- Carries a quadcopter's positioning module and video antenna behind its body. 500 a year.
- Datum: deck face, midway between the two rear posts; x forward, z up.
- Posts: 6 across, at y ±15, between plates 25 apart. The mount goes on from above.
- Module: 22 x 22 x 4, corners R1, with an 18 x 18 x 3 patch on top that needs open sky. It should face straight up at 15 degrees nose-down. Its harness, with a 6 wide plug, arrives at y 4.5.
- SMA socket: 6.35 thread, hexagon 8 across flats. The antenna points back and 35 degrees up.
- Two battery leads, 4.3 thick, run aft between the posts at y -1.3 and -6.2, their undersides at z 20.7 or more and rising.
- A 2 mm antenna rod lies across at x -8, z 2.3. Its hub, 5 long, 21 wide and 4.6 high, sits on the deck at its middle. A receiver, 12 long, 19.5 wide and 4 high, lies on the deck at x 2.5.
- Load: 21 N across the tip of a 100 mm antenna.

The antenna's 2.1 N m governs the shape. The socket sits in a 6 thick lug behind the module's tray. The tray's walls and two ribs run 14.5 deep into a heel under the lug, which carries the moment toward the posts. The margin in PA12 is thin, so the lug needs a proof load. A hexagon pocket, 8.3 across flats, keeps the socket from turning.

Two sleeves, 24.7 tall, stand in the 25 between the plates. Their 6.4 bores clear the posts, and three crush ribs in each grip by 0.2 across, which takes up small errors of the print. In height the sleeves have 0.3 of room: one of the full 25, printed 0.2 too long, would hold the top plate off its post, and the screw would then clamp nylon, which creeps. At 24.7 the same error still leaves 0.1 free.

The tray slopes 15 degrees. The module enters from below, meets 1 mm lips round its patch, and is caught by two spring arms 1.1 thick with 0.6 of bite. That strains them about 1%.

A bridge with its top at z 20.4 passes just under the battery leads. The gap for the harness is 6.8 wide and open below, so the plug need not be threaded through. Slots in the ribs straddle the antenna rod. Such undercuts suit powder printing.

The part in FreeCAD (millimetres):

```python
"""Tail mount. Its origin lies on the deck, between the two rear standoffs."""

import math
import FreeCAD as App
import Part
from FreeCAD import Vector

BAY_H = 25
TAIL_POST_X, TAIL_POST_Y = -99.5, 15
POST_D = 6
SOCKET_WALL, POST_PLAY, MOUNT_H = 1.7, 0.4, BAY_H - 0.3  # the tail mount's sleeves, which stop short of the top plate, so that it bears on the posts
CRUSH_RIBS, CRUSH_D, CRUSH, CRUSH_LEAD = 3, 1.2, 0.2, 2  # ribs in each sleeve, pressed on the standoff by 0.2 across
TRAY_FRONT, TRAY_TILT, TRAY_L, TRAY_W, TRAY_H = (-11.7, 20.4), 15, 26, 26.5, 6.2
GPS_SIZE = 22
GPS_T = 4
GPS_PLAY = 0.2
LIP_T = 1
LIP_W = 1.6
BARB = 0.6
SNAP_ROOT, SNAP_L, SNAP_T, SNAP_H, SNAP_GAP, BARB_L = -2.5, 12.5, 1.1, 2.4, 0.8, 2.5  # a spring arm in each side of the tray
ROOF_HALF, ROOF_T, RIB_T, RIB_H, RIB_FOOT, RIB_END, RIB_STEP = 8, 2, 2.5, 19, -12, -23, 1.5
HEEL_DEEP, HEEL_BACK = 14.5, 7.5  # tray and ribs run down and back round the lug, which bears 21 N at the tip of a 100 antenna
GPS_R = 1  # the module's corners, which the pocket follows
KNURL_PITCH, KNURL_GROOVE, KNURL_DEEP = 1.3, 0.4, 0.2  # diamonds on the bridge
HARNESS_Y, HARNESS_GAP = 4.5, 6.8  # a gap, open below, in which the module's harness is laid
SMA_D = 6.35
SMA_FLATS = 8
SMA_PLAY = 0.3
SMA_RISE, SMA_DROP, LUG_T, LUG_SEAT, LUG_HALF, LUG_END = 35, 7, 6, 3, (11, 4.5), 13.5  # its lug behind the tray aims it up and back
DIPOLE_X = -107.5
WHIP_D = 2
DIPOLE_HUB = (5, 21, 4.6)


def outline(corners):
    """A face through corners (x, y, radius)."""
    points = [Vector(x, y, 0) for x, y, radius in corners]
    bends = []
    for i, (x, y, radius) in enumerate(corners):
        corner = points[i]
        before = (points[i - 1] - corner).normalize()
        after = (points[(i + 1) % len(points)] - corner).normalize()
        half = before.getAngle(after) / 2
        reach = radius / math.tan(half)
        top = corner + (before + after).normalize() * (radius / math.sin(half) - radius)
        bends.append((corner + before * reach, top, corner + after * reach))
    edges = []
    for i, (start, top, end) in enumerate(bends):
        edges.append(Part.LineSegment(bends[i - 1][2], start).toShape())
        if corners[i][2]:
            edges.append(Part.Arc(start, top, end).toShape())
    return Part.Face(Part.Wire(edges))


def both_sides(half):
    """The corners of one side, then their mirror image in the x axis."""
    return half + [(x, -y, r) for x, y, r in reversed(half) if y]


def square(pitch, x=0):
    return [(x + a * pitch / 2, b * pitch / 2) for a, b in ((1, 1), (1, -1), (-1, -1), (-1, 1))]


def prism(points, way):
    """A solid from a polygon's corners, extruded along way."""
    return Part.Face(Part.makePolygon(points + points[:1])).extrude(way)


TRAY = App.Placement(Vector(TRAY_FRONT[0], 0, TRAY_FRONT[1]), App.Rotation(Vector(0, 1, 0), -TRAY_TILT))  # the tray's upper front edge, in the tail mount
LUG = TRAY * App.Placement(Vector(-TRAY_L, 0, 0), App.Rotation(Vector(0, 1, 0), TRAY_TILT + SMA_RISE - 90))  # the lug's outer face, from the tray's upper rear edge; z is the antenna's way
in_tray_frame, in_lug_frame = TRAY.toMatrix(), LUG.toMatrix()

pocket, middle, sleeve = GPS_SIZE + 2 * GPS_PLAY, -TRAY_L / 2, (POST_D + POST_PLAY) / 2
in_tray = lambda x, z: TRAY.multVec(Vector(x, 0, z))
bridge = outline(both_sides([(TRAY_FRONT[0], ROOF_HALF, 0), (-4, ROOF_HALF, 3), (-2, TAIL_POST_Y, 0), (0.7, TAIL_POST_Y, 0)]))
bridge = bridge.translated(Vector(0, 0, TRAY_FRONT[1]))

# tray for the positioning module, swept back into the heel that carries the lug
tray = outline(both_sides([(-TRAY_L, TRAY_W / 2, 3), (0, TRAY_W / 2, 0)]))
mount = tray.extrude(Vector(-HEEL_BACK, 0, -HEEL_DEEP)).transformed(in_tray_frame)

# its front wall
wall = Part.makeBox(TRAY_L / 2, TRAY_W, TRAY_H, Vector(-TRAY_L / 2, -TRAY_W / 2, -TRAY_H)).transformed(in_tray_frame)

# lug for the antenna socket
lug = outline(both_sides([(-LUG_END, LUG_HALF[1], 3), (-3, LUG_HALF[0], 3), (0, LUG_HALF[0], 0)]))
lug = lug.extrude(Vector(0, 0, -LUG_T)).transformed(in_lug_frame)

# ribs from the sleeves to the heel
rib = prism([
    Vector(0, 0, 0),
    Vector(0, 0, RIB_H),
    in_tray(0, -RIB_STEP),
    in_tray(RIB_END, -RIB_STEP),
    in_tray(RIB_END, -HEEL_DEEP),
    Vector(RIB_FOOT, 0, 0),
], Vector(0, -RIB_T, 0))
ribs = [rib.translated(Vector(0, y, 0)) for y in (TRAY_W / 2, RIB_T - TRAY_W / 2)]

# bridge under the battery leads
roof = bridge.extrude(Vector(0, 0, -ROOF_T))
mount = mount.multiFuse([wall, lug, roof] + ribs).removeSplitter()

# two sets of grooves leave diamonds
grooves = []
for slant in (45, -45):
    place = App.Placement(Vector(TRAY_FRONT[0] / 2, 0, TRAY_FRONT[1]), App.Rotation(Vector(0, 0, 1), slant))
    for k in range(-9, 10):
        groove = Part.makeBox(2 * TRAY_W, KNURL_GROOVE, KNURL_DEEP, Vector(-TRAY_W, k * KNURL_PITCH - KNURL_GROOVE / 2, -KNURL_DEEP))
        grooves.append(groove.transformed(place.toMatrix()))
knurl = grooves[0].multiFuse(grooves[1:]).removeSplitter()
mount = mount.cut(knurl.common(bridge.extrude(Vector(0, 0, -KNURL_DEEP))))

for y in (TAIL_POST_Y, -TAIL_POST_Y):
    post = Vector(0, y, 0)
    mount = mount.fuse(Part.makeCylinder(sleeve + SOCKET_WALL, MOUNT_H, post))
    mount = mount.cut(Part.makeCylinder(sleeve, MOUNT_H, post))
    crush_ribs = []
    for i in range(CRUSH_RIBS):
        angle = 2 * math.pi * i / CRUSH_RIBS
        spot = post + Vector(math.cos(angle), math.sin(angle), 0) * ((POST_D - CRUSH + CRUSH_D) / 2)
        crush_ribs.append(Part.makeCylinder(CRUSH_D / 2, MOUNT_H, spot))
    mount = mount.multiFuse(crush_ribs).removeSplitter()
    mount = mount.cut(Part.makeCone(sleeve + 0.4, (POST_D - CRUSH) / 2 - 0.1, CRUSH_LEAD, post))

# the module goes in from below, up to the lips
module = outline([(x, y, GPS_R + GPS_PLAY) for x, y in square(pocket, middle)])
module = module.translated(Vector(0, 0, -LIP_T)).extrude(Vector(0, 0, -MOUNT_H))
mount = mount.cut(module.transformed(in_tray_frame))

window = outline([(x, y, 0) for x, y in square(pocket - 2 * LIP_W, middle)]).extrude(Vector(0, 0, -LIP_T))
corners = []
for x, y in square(pocket - 5, middle):
    corner = outline([(x + a, y + b, 2) for a, b in square(5)])
    corners.append(corner.extrude(Vector(0, 0, -LIP_T)))
window = window.multiFuse(corners).removeSplitter()
mount = mount.cut(window.transformed(in_tray_frame))

seat = -LIP_T - GPS_T - GPS_PLAY
gap = Part.makeBox(
    SNAP_L + SNAP_GAP, TRAY_W + 1, SNAP_H + 2 * SNAP_GAP,
    Vector(SNAP_ROOT - SNAP_L - SNAP_GAP, -(TRAY_W + 1) / 2, seat - SNAP_H / 2 - SNAP_GAP),
)
mount = mount.cut(gap.transformed(in_tray_frame))

# spring arms, whose barbs have a lead-in and catch under the module's sides
for side in (1, -1):
    arm = Part.makeBox(
        SNAP_L, SNAP_T, SNAP_H,
        Vector(SNAP_ROOT - SNAP_L, side * (pocket + SNAP_T) / 2 - SNAP_T / 2, seat - SNAP_H / 2),
    )
    tip = SNAP_ROOT - SNAP_L
    barb = prism([
        Vector(tip, side * pocket / 2, seat),
        Vector(tip, side * (GPS_SIZE / 2 - BARB), seat),
        Vector(tip, side * pocket / 2, seat - SNAP_H / 2),
    ], Vector(BARB_L, 0, 0))
    mount = mount.multiFuse([arm.transformed(in_tray_frame), barb.transformed(in_tray_frame)]).removeSplitter()

harness = Part.makeBox(4, HARNESS_GAP, TRAY_H, Vector(-3, HARNESS_Y - HARNESS_GAP / 2, -ROOF_T - TRAY_H))
mount = mount.cut(harness.transformed(in_tray_frame))

socket = Part.makeCylinder((SMA_D + SMA_PLAY) / 2, LUG_SEAT, Vector(-SMA_DROP, 0, -LUG_SEAT))
mount = mount.cut(socket.transformed(in_lug_frame))

# the socket's hexagon can't turn in this pocket
hex_r = (SMA_FLATS + SMA_PLAY) / 2 / math.cos(math.pi / 6)
hexagon = prism([
    Vector(-SMA_DROP + hex_r * math.cos(math.radians(a)), hex_r * math.sin(math.radians(a)), -LUG_SEAT)
    for a in range(30, 390, 60)
], Vector(0, 0, -HEEL_DEEP - LUG_SEAT))
mount = mount.cut(hexagon.transformed(in_lug_frame))

# slots for the dipole, which the deck closes
slot_x, slot_r, slot_z, slot_y = DIPOLE_X - TAIL_POST_X, (WHIP_D + 0.4) / 2, DIPOLE_HUB[2] / 2, TRAY_W / 2
a = Vector(slot_x - slot_r, slot_y, -slot_z)
b = Vector(slot_x - slot_r, slot_y, slot_z)
c = Vector(slot_x + slot_r, slot_y, slot_z)
d = Vector(slot_x + slot_r, slot_y, -slot_z)
slot = Part.Face(Part.Wire([
    Part.LineSegment(a, b).toShape(),
    Part.Arc(b, Vector(slot_x, slot_y, slot_z + slot_r), c).toShape(),
    Part.LineSegment(c, d).toShape(),
    Part.Arc(d, Vector(slot_x, slot_y, -slot_z - slot_r), a).toShape(),
]))
mount = mount.cut(slot.extrude(Vector(0, -TRAY_W, 0)))

result = mount.removeSplitter()
Part.show(result)
```
